Fitters reach into the hollow column of a milling machine through an opening in its left side, 118 mm wide and 246 mm high, which needs a hinged door. From the hinge edge, at the front, the opening runs from 21 to 139 mm, and an M6 thread for closing lies at 158 mm, at mid-height.

Two bought cranked hinges sit 108 mm below and 56 mm above mid-height. Each takes two M4 screws, 36 mm apart, in the door's edge, 12 mm out from the column face. A beam crosses the column 157 mm above mid-height and the column's foot juts out 170 mm below it. The door sees oil mist and knocks but no working load; 25 a year.

The hinge screws enter the door's edge, so that edge needs real depth. Bent sheet would need added blocks there. A sand casting in A356 gives a thick edge, a rim and a screw boss in one piece, and a wooden pattern suits 25 a year.

The door is 172 x 296 mm and 24 mm deep, with a 6 mm front wall and 2° of draft. Its rim is 12 mm wide at the hinge edge, which holds M4 threads 8 mm deep, and 7 mm on the other sides. Height stays within the beam and the foot.

A solid boss stands behind the closing screw, so tightening it presses metal on the column and doesn't bend the front wall. The screw head sinks into an 11 mm counterbore, 7 mm deep. Only the back and the hinge edge are milled flat.

The model, in CadQuery:

```python
"""Left door. The column's face is at x = 0 and the door's front looks toward -x; the hinge edge is at y = 78 and
mid-height at z = 0. Heights in the constants are the machine's, where mid-height is 580."""

import math
import cadquery as cq

PITCH = {4: 0.7}
CLEAR = {6: 6.6}
COUNTERBORE = {6: 11}
DOOR = (78, 250, 432, 728)  # y, y, z, z
DOOR_DEPTH, DOOR_WALL, HINGE_Z, DOOR_LATCH = 24, 6, (472, 636), (236, 580)
DRAFT = 2

y0, y1, z0, z1 = DOOR
middle = (z0 + z1) / 2


def prism(start, end, u0, u1, half, r, edge):
    """A drafted, round-cornered block along z, with its far edge rounded."""
    profile = cq.Sketch().rect(u1 - u0, 2 * half).vertices().fillet(r)
    return (
        cq.Workplane("XY", origin=((u0 + u1) / 2, 0, start))
        .placeSketch(profile)
        .extrude(end - start, taper=DRAFT)
        .faces(">Z")
        .edges()
        .fillet(edge)
    )


# The shell lies on its back: x is the door's width, z its depth from the column's side
door_skin = prism(-2, DOOR_DEPTH, y0 - 2, y1, (z1 - z0) / 2, 16, 9)

latch_boss = cq.Solid.makeCone(
    11 - (DOOR_DEPTH + 2) * math.tan(math.radians(DRAFT)),
    11,
    DOOR_DEPTH + 2,
    pnt=cq.Vector(DOOR_LATCH[0] + 1, 0, -2),
    dir=cq.Vector(0, 0, 1),
)
door_core = prism(
    -2, DOOR_DEPTH - DOOR_WALL, y0 + 12, y1 - 7, (z1 - z0) / 2 - 7, 10, 4
).cut(cq.Workplane(obj=latch_boss))

# Trimmed flat at the column's face and at the hinge edge
trim = cq.Workplane("XY", origin=(y0, 0, 0)).box(
    222, 400, 30, centered=(False, True, False)
)
shell = door_skin.cut(door_core).intersect(trim)

# Stood up, with the front toward -x
upright = cq.Plane(origin=(0, 0, 0), xDir=(0, 1, 0), normal=(-1, 0, 0))
door = cq.Workplane(obj=shell.val().moved(cq.Location(upright)))

# Latch screw, counterbored from the front
front = cq.Plane(origin=(-DOOR_DEPTH, DOOR_LATCH[0], 0), xDir=(0, 1, 0), normal=(-1, 0, 0))
door = (
    door.copyWorkplane(cq.Workplane(front))
    .pushPoints([(0, 0)])
    .cboreHole(CLEAR[6], COUNTERBORE[6], 7)
)

# Hinge screws: blind threads, drilled two pitches deeper
hinge_screws = [(-12, z + dz - middle) for z in HINGE_Z for dz in (-18, 18)]
door = (
    door.copyWorkplane(cq.Workplane("XZ", origin=(0, y0, 0)))
    .pushPoints(hinge_screws)
    .hole(4, 8)
    .pushPoints(hinge_screws)
    .hole(round(4 - PITCH[4] + 0.01, 1), 8 + 2 * PITCH[4])
)

result = door
```
